At the tip of a robot arm, one part joins the last motor and its reducer to the wrist.

Datum: the wrist's swing axis, x forward along the tool axis, y left, z up.
- The wrist's front face is at x 34, with a 42 mm bore 3 mm deep and M3 threads at y ±19.5, z ±26.5.
- The motor comes from behind and its face sits at x 32. It has an 18 mm pilot and four M2.5 threads on a 26 mm circle, the first 20° up from left.
- The reducer's 48 mm flange seats at x 40, with four M3 screws on a 41 mm circle, the first at left.
- A 47 mm tool flange turns from x 55.5 onward.
- The fork passes at y 26.5 and -29.
- The load is 4 kg, centred at x 150 and up to 50 mm off the axis. Peak torque is 8.3 N m.
- 1,500 a year.

Motor, reducer and wrist must share one axis, so I put all their seats in one piece, milled from 6061 aluminium. A spigot 2 mm high fits the wrist's bore. An 18 mm reamed hole takes the motor's pilot, and a 48 mm bore takes the reducer. Between them stands an 8 mm web, in which the motor's screw heads are sunk 3 mm so that the reducer lies flat.

The bore continues to x 60 and shrouds the turning flange with 0.5 mm of air.

The fork limits the width to 51 mm, 1 mm clear on the left. The 59 mm round nose therefore has two flats, where only 1.5 mm of wall remains. Above and below there are 5.5 mm.

A 13 mm plate, 65 mm high, carries the four M3 screws. The standing load, at worst 126 mm from the joint, makes 4 × 9.81 × 0.126 = 4.9 N m there, or about 63 N a screw over the 39 mm spacing.

The model, in FreeCAD:

```python
"""J6 housing. Carries the J6 motor behind and the J6 reducer in front."""

import math
import FreeCAD as App
import Part
from FreeCAD import Vector

FORE, AFT = Vector(1, 0, 0), Vector(-1, 0, 0)
CLEARANCE = {2.5: 2.9, 3: 3.4}
COUNTERBORE = {2.5: 5}
LEAD_IN = 0.5
SLIP = 0.04


def ring(diameter, count, first=0, centre=(0, 0)):
    turns = [math.radians(first + 360 * k / count) for k in range(count)]
    return [(centre[0] + diameter / 2 * math.cos(t), centre[1] + diameter / 2 * math.sin(t)) for t in turns]


def grid(across, along, centre=(0, 0)):
    return [(centre[0] + i * across / 2, centre[1] + j * along / 2) for i, j in ((1, 1), (-1, 1), (-1, -1), (1, -1))]


def holes(d, depth, level, spots=((0, 0),)):
    """Holes that start on the face at this level and run aft. Spots are (y, z)."""
    return [Part.makeCylinder(d / 2, depth + 1, Vector(level + 1, y, z), AFT) for y, z in spots]


MOTOR_PILOT_D, MOTOR_FACE_CIRCLE = 18, 26
REDUCER_D, REDUCER_CIRCLE, REDUCER_COUNT = 48, 41, 4
NECK = 34
NOSE_PLATE, NOSE_D, NOSE_END, NOSE_SPIGOT, NOSE_SPOTS = (51, 65, 13), 59, 60, 42, grid(39, 53)
J6_MOTOR_FACE, J6_FACE = NECK - 2, NECK + 6
J6_CLOCK = 25  # the motor's plug leans to the left, which gives its lead room to turn back to the pivot on the wrist's swing axis
J6_MOTOR_SPOTS = ring(MOTOR_FACE_CIRCLE, 4, 45 - J6_CLOCK)
NOSE_HOLES = {
    "J6 screws": holes(3, 9.5, J6_FACE, ring(REDUCER_CIRCLE, REDUCER_COUNT)),
    "motor heads": holes(COUNTERBORE[2.5], 3, J6_FACE, J6_MOTOR_SPOTS),
    "motor screws": holes(CLEARANCE[2.5], 6, J6_FACE - 3, J6_MOTOR_SPOTS),
    "motor pilot": holes(MOTOR_PILOT_D, J6_FACE - J6_MOTOR_FACE + 1, J6_FACE),
    "corner screws": holes(CLEARANCE[3], NOSE_PLATE[2] + 1, NECK + NOSE_PLATE[2], NOSE_SPOTS),
}

width, height, thickness = NOSE_PLATE
plate = Part.makeBox(thickness, width, height, Vector(NECK, -width / 2, -height / 2))
plate = plate.makeFillet(6, [e for e in plate.Edges if abs(e.Length - thickness) < 1e-6])

boss_length = NOSE_END - NECK - thickness
boss = Part.makeCylinder(NOSE_D / 2, boss_length, Vector(NECK + thickness, 0, 0), FORE)
# flats pass between the jaws
boss = boss.common(Part.makeBox(boss_length, width, height, Vector(NECK + thickness, -width / 2, -height / 2)))

spigot = Part.makeCylinder((NOSE_SPIGOT - SLIP) / 2, NECK - J6_MOTOR_FACE, Vector(J6_MOTOR_FACE, 0, 0), FORE)
nose = plate.multiFuse([boss, spigot]).removeSplitter()

# J6 seat
nose = nose.cut(holes(REDUCER_D, NOSE_END - J6_FACE, NOSE_END)[0])
rim = [
    e for e in nose.Edges
    if isinstance(e.Curve, Part.Circle)
    and abs(e.Curve.Radius - REDUCER_D / 2) < 1e-6
    and abs(e.Curve.Center.x - NOSE_END) < 1e-6
]
nose = nose.makeChamfer(LEAD_IN, rim)

for group in NOSE_HOLES.values():
    nose = nose.cut(Part.makeCompound(group))

result = nose.removeSplitter()
Part.show(result)
```
